This is the corner post that carries the exit door of a cleanroom air shower; we need 300 a year. It stands 1980 mm high between base and roof, at the end of a side case 300 mm wide. The case's end wall lies 100 mm behind the booth's end face. Foam seals its outer side to the cleanroom wall, and it is wiped with alcohol.

Heights are from the post's foot, depths from the end face, all on the side toward the doorway:

- Three hinge leaves, centred at 134.5, 1521.5 and 1784.5. Each has M4 screws at depth 16.5 on its centre and at depth 27.5, 20 above and below. They thread into 4.8 mm plates inside the post.
- A door stop on three M4 press nuts (5.4 mm holes), depth 64, heights 505, 980 and 1455.

The door weighs 35 kg, with its centre of gravity 398 mm from the hinge line. Assume that only two hinges, 1387 apart, share the load.

The post has to be a door jamb, a smooth face for the foam and a stiff upright, so I fold all three from one sheet of 1.21 mm stainless 304. It forms the end face, 300 wide, and both sides, 100 deep. Returns of 25 mm lie on the case's end wall, which closes the section into a box. No joint crosses the faces that are sealed and wiped.

The door weighs 343 N and pulls sideways with 343 x 398 / 1387 = 98 N at a hinge. An M4 thread in this sheet would have only 1.21 / 0.7 = 1.7 turns, so the screws pass through to the plates inside. Their nine holes are 5.5 mm: the plates' threads place the screws, and the sheet never binds on them. Three 5.4 mm holes take the stop's press nuts.

Laser and press brake do it without special tools. The bends have an inner radius of 2.5 mm, and the cut edges are broken by 0.3 mm for the hands that touch them.

The model, in OpenSCAD:

```openscad
// Exit hinge column.

$fn = 96;
eps = 0.01;

SKIN = 1.21;
EDGE_BREAK = 0.3;
CLEAR_5 = 5.5;
CLINCH_4 = 5.4;  // hole
HEIGHT = 2100;
BASE_H = 40;
ROOF_H = 80;
CASE_W = 300;
POST = 100;
CEILING = HEIGHT - ROOF_H;
CASE_H = CEILING - BASE_H;
EDGE_R = 2.5;  // inside the bends
FLANGE = 25;
DOOR_T = 40;
STOP_W = 40;
STOP_SCREW_ZS = [545, 1020, 1495];
SEAL_GAP = 4;
STOP_DEEP = DOOR_T + SEAL_GAP + STOP_W / 2;
HINGE_ZS = [207, 1594, 1857];
HINGE_D = 15;
KNUCKLE = 63;
BUSH_FLANGE = 2;
HINGE_OUT = 8;
FLAG_W = 38;
FLAG_DEEP = HINGE_D / 2 - HINGE_OUT + FLAG_W / 2;
FLAG_Z = (KNUCKLE + BUSH_FLANGE) / 2;
FLAG_SCREWS = [[9, -20], [-2, 0], [9, 20]];  // inward and up from the flag's middle

half = CASE_W / 2;
bend_r = EDGE_R + SKIN;  // outside the bends

// A block from z up, round the centres of the four bends, with corner radii r1 below and r2 above.
module block(z, h, r1, r2) {
    hull()
        for (x = [bend_r - half, half - bend_r], y = [bend_r, POST - bend_r])
            translate([x, y, z])
                cylinder(h = h, r1 = r1, r2 = r2);
}

// The room inside the sheet, flared at both ends to break the inner edges.
module cavity() {
    flare_r = EDGE_R + EDGE_BREAK + eps;
    block(-eps, CASE_H + 2 * eps, EDGE_R, EDGE_R);
    block(-eps, EDGE_BREAK + eps, flare_r, EDGE_R);
    block(CASE_H - EDGE_BREAK, EDGE_BREAK + eps, EDGE_R, flare_r);
}

// The gap between the flanges, with their edges broken.
module opening() {
    w = half - FLANGE;
    wide = w + EDGE_BREAK + eps;
    inner = POST - SKIN;
    translate([0, 0, -eps])
        linear_extrude(CASE_H + 2 * eps)
            polygon([
                [-wide, inner - eps], [wide, inner - eps],
                [w, inner + EDGE_BREAK], [w, POST - EDGE_BREAK],
                [wide, POST + eps], [-wide, POST + eps],
                [-w, POST - EDGE_BREAK], [-w, inner + EDGE_BREAK]
            ]);
}

// Round holes along x at the [y, z] spots, as deep as the reach to each side of the plane at x.
module holes(x, spots, d, reach = 5) {
    for (spot = spots)
        translate([x, spot[0], spot[1]])
            rotate([0, 90, 0])
                cylinder(h = 2 * reach, d = d, center = true);
}

function shifted(spots, u, v) = [for (s = spots) [s[0] + u, s[1] + v]];

// A column at the entry, its face on y = 0; the door post is its side at x = post.
module column(post) {
    difference() {
        hull() {
            block(0, CASE_H, bend_r - EDGE_BREAK, bend_r - EDGE_BREAK);
            block(EDGE_BREAK, CASE_H - 2 * EDGE_BREAK, bend_r, bend_r);
        }
        cavity();
        opening();
        holes(post, [for (z = STOP_SCREW_ZS) [STOP_DEEP, z - BASE_H]], CLINCH_4);
    }
}

module entry_hinge_column() {
    difference() {
        column(-half);
        for (z = HINGE_ZS)
            holes(-half, shifted(FLAG_SCREWS, FLAG_DEEP, z - FLAG_Z - BASE_H), CLEAR_5);
    }
}

mirror([0, 1, 0])
    entry_hinge_column();
```
